The shaft of a 30 kW servo motor, 4000 rpm at most. Datum: flange face, z rearward.

- Output end: 48 k6 × 110 in front of z = 0, key 14 × 9 × 90, thread M16.
- Lip seal 55 at z = 4 to 12, pushed on from the front.
- Bearings: 55 × 29 from z = 19, locating, with a circlip in front; 45 × 25 from z = 487, floating.
- Rotor: bore 65, with end pieces from z = 120 to 460; two opposite keys 10 × 8 × 310, centred at 290.
- Brake hub: bore 40, z = 556 to 586, key 12 × 8 × 28, then a circlip.
- Encoder stub: a 14 mm plug, 16 long, enters the rear end at z = 592.

Loads: 255 N m, 4 kN of belt pull at z = −55, 3.9 kN along the axis. The rotor runs 1 mm from the stator. 400 a year.

Belt and torque meet at the end of the output keyway. Reckoned there as a plain 42.5 mm bar, they give 38 MPa, so stiffness and fits decide more than strength. As a 65 mm bar between the bearings it bows about 0.03 mm, little of the 1 mm gap.

It is turned from 42CrMo4 on centres and its seats are ground in line. The centres are 60° cones, 19 and 16 mm across at the mouth, as the machine's centres are. In 90° cones, 30° too wide, a machine centre would bear only on the edges of the thread and the socket. The seal's track is induction-hardened against wear by the lip. A 25° lead-in brings the lip up from 52 to 55.

A 72 mm collar ends at z = 120 and stops the rotor. From there the diameters fall toward both ends, so every part slides on from its own side. The rotor seat is 65.04, for a shrink fit. A 66 mm shoulder and a circlip groove hold the front bearing. Ground steps end in reliefs 0.3 deep, which let the wheel run out.

The two rotor keyways are opposite each other and so balance. A 14 mm socket, 18 deep, takes the stub.

The model, in CadQuery:

```python
"""Shaft."""

import math
import cadquery as cq

PITCH = {3: 0.5, 4: 0.7, 5: 0.8, 6: 1, 8: 1.25, 16: 2}
TAP_DRILL = {3: 2.5, 4: 3.3, 5: 4.2, 6: 5, 8: 6.8, 16: 14}
TAP_RUNOUT = 3  # pitches of drilled hole under a blind thread
CORE_S = 140
CORE_L = 300
SEAT_D = 65
SEAT_TIGHT = 0.04
KEY_TURNS = (0, 180)
PLATE_T = 6
RING_L = 14
FRONT_BEARING, FRONT_BEARING_S = (55, 120, 29), 19  # 6311
REAR_BEARING, REAR_BEARING_S = (45, 100, 25), 487  # 6309
BEARING_TIGHT = 0.02  # m6 seats
FRONT_CLIP, REAR_CLIP = (52, 2, 2.15), (37.5, 1.75, 1.85)  # DIN 471: groove, thickness, groove's width
BRAKE_S = 528
BRAKE_L = 66
BRAKE_PLATE = 10
HUB_BORE = 40
HUB_L = 30
HUB_PAST = 2
END_D, END_L, END_M, END_THREAD = 48, 110, 16, 36
END_TIGHT = 0.01  # the middle of k6
FRONT_ABUT_D, COLLAR_D, COLLAR_S, REAR_ABUT_D, TAIL_S = 66, 72, 62, 55, 592
SHAFT_CHAMFER, SHAFT_FILLET, END_CENTRE, TAIL_CENTRE = 0.5, 0.8, 19, 16
SEAL_LEAD, SEAL_LEAD_ANGLE = 1.5, 25  # leads the seal's lip from its fitting sleeve up onto the track
RELIEF_DEEP, RELIEF_W, RELIEF_RAMP = 0.3, 2.5, 1 / math.tan(math.radians(15))
OUTPUT_KEY, ROTOR_KEY, BRAKE_KEY = (14, 9, 90, 5.5, -55), (10, 8, 310, 5, 290), (12, 8, 28, 5, 571)
KEY_TIGHT, KEY_END_PLAY = 0.04, 0.3  # the keyways in the shaft are cut to the middle of P9
STUB_PLUG_D = 14
STUB_SOCKET_L = 18
FRONT_RING_S = CORE_S - PLATE_T - RING_L
REAR_PLATE_S = CORE_S + CORE_L
SEAT_END_S = REAR_PLATE_S + PLATE_T + RING_L + 2
FRONT_BEARING_END = FRONT_BEARING_S + FRONT_BEARING[2]
PLATE_Z = BRAKE_L - BRAKE_PLATE
HUB_Z = PLATE_Z + HUB_PAST - HUB_L
HUB_S = BRAKE_S + HUB_Z


def polar(radius, angle):
    return radius * math.cos(math.radians(angle)), radius * math.sin(math.radians(angle))


def turned(*corners):
    """The solid revolved about Z, from (diameter, z) corners."""
    return cq.Workplane("XZ").polyline([(d / 2, z) for d, z in corners]).close().revolve(360, (0, 0, 0), (0, 1, 0))


def round_bar(diameter, start, end):
    return cq.Workplane("XY", origin=(0, 0, start)).circle(diameter / 2).extrude(end - start)


def drilled_depth(size, thread):
    return thread + TAP_RUNOUT * PITCH[size]


SHAFT_STEPS = [
    (END_D + END_TIGHT, 0, True),
    (FRONT_BEARING[0] + BEARING_TIGHT, FRONT_BEARING_END, True),
    (FRONT_ABUT_D, COLLAR_S, False),
    (COLLAR_D, FRONT_RING_S, False),
    (SEAT_D + SEAT_TIGHT, SEAT_END_S, True),
    (REAR_ABUT_D, REAR_BEARING_S, False),
    (REAR_BEARING[0] + BEARING_TIGHT, HUB_S, True),
    (HUB_BORE, TAIL_S, True),
]
SHAFT_GROOVES = [(FRONT_CLIP[0], FRONT_BEARING_S - FRONT_CLIP[2], FRONT_CLIP[2]), (REAR_CLIP[0], HUB_S + HUB_L, REAR_CLIP[2])]
SHAFT_KEYWAYS = [
    (OUTPUT_KEY, END_D, OUTPUT_KEY[2] + KEY_END_PLAY, 0),
    *[(ROTOR_KEY, SEAT_D, ROTOR_KEY[2] + ROTOR_KEY[0], turn) for turn in KEY_TURNS],
    (BRAKE_KEY, HUB_BORE, BRAKE_KEY[2] + KEY_END_PLAY, 0),
]


def shaft_flanks():
    """The (diameter, station) corners from each end up to the collar; ground steps have a relief DIN 509 E at their shoulder."""
    starts = [-END_L] + [end for _, end, _ in SHAFT_STEPS]
    front = [(d, start, end, ground) for (d, end, ground), start in zip(SHAFT_STEPS, starts) if end <= FRONT_RING_S]
    rear = [(d, end, start, ground) for (d, end, ground), start in zip(SHAFT_STEPS, starts) if end >= FRONT_RING_S][::-1]
    flanks = []
    for steps, way in ((front, 1), (rear, -1)):
        corners = []
        for d, near, far, ground in steps:
            rise, angle = (SEAL_LEAD, SEAL_LEAD_ANGLE) if near == 0 else (SHAFT_CHAMFER, 45)
            corners += [(d - 2 * rise, near), (d, near + way * rise / math.tan(math.radians(angle)))]
            if ground:
                floor = d - 2 * RELIEF_DEEP
                corners += [(d, far - way * RELIEF_W), (floor, far - way * (RELIEF_W - RELIEF_DEEP * RELIEF_RAMP)), (floor, far)]
            elif d < COLLAR_D:
                corners.append((d, far))
        flanks.append(corners)
    return flanks


front, rear = shaft_flanks()
shoulders = [a for flank in (front, rear) for a, b in zip(flank, flank[1:]) if a[1] == b[1]]
shaft = (
    turned((0, -END_L), *front, *rear[::-1], (0, TAIL_S))
    .edges("%CIRCLE")
    .filter(lambda e: any(math.dist((2 * e.radius(), e.Center().z), corner) < 0.01 for corner in shoulders))
    .fillet(SHAFT_FILLET)
)

for diameter, first, width in SHAFT_GROOVES:
    shaft = shaft.cut(cq.Workplane("XY", origin=(0, 0, first)).circle(COLLAR_D / 2).circle(diameter / 2).extrude(width))

for (width, _, _, deep, middle), diameter, length, turn in SHAFT_KEYWAYS:
    floor = cq.Plane(
        origin=(*polar(diameter / 2 - deep, 90 + turn), middle),
        xDir=(0, 0, 1),
        normal=(*polar(1, 90 + turn), 0),
    )
    shaft = shaft.cut(cq.Workplane(floor).slot2D(length, width - KEY_TIGHT).extrude(deep + 1))

shaft = (
    shaft.cut(round_bar(END_M, -END_L, -END_L + END_THREAD))
    .cut(round_bar(TAP_DRILL[END_M], -END_L, -END_L + drilled_depth(END_M, END_THREAD)))
    .cut(round_bar(STUB_PLUG_D, TAIL_S - STUB_SOCKET_L, TAIL_S))
)

for diameter, face, way in ((END_CENTRE, -END_L, 1), (TAIL_CENTRE, TAIL_S, -1)):  # centres, cones of 60 degrees
    shaft = shaft.cut(turned((0, face), (diameter, face), (0, face + way * diameter / 2 / math.tan(math.radians(30)))))

result = shaft
```
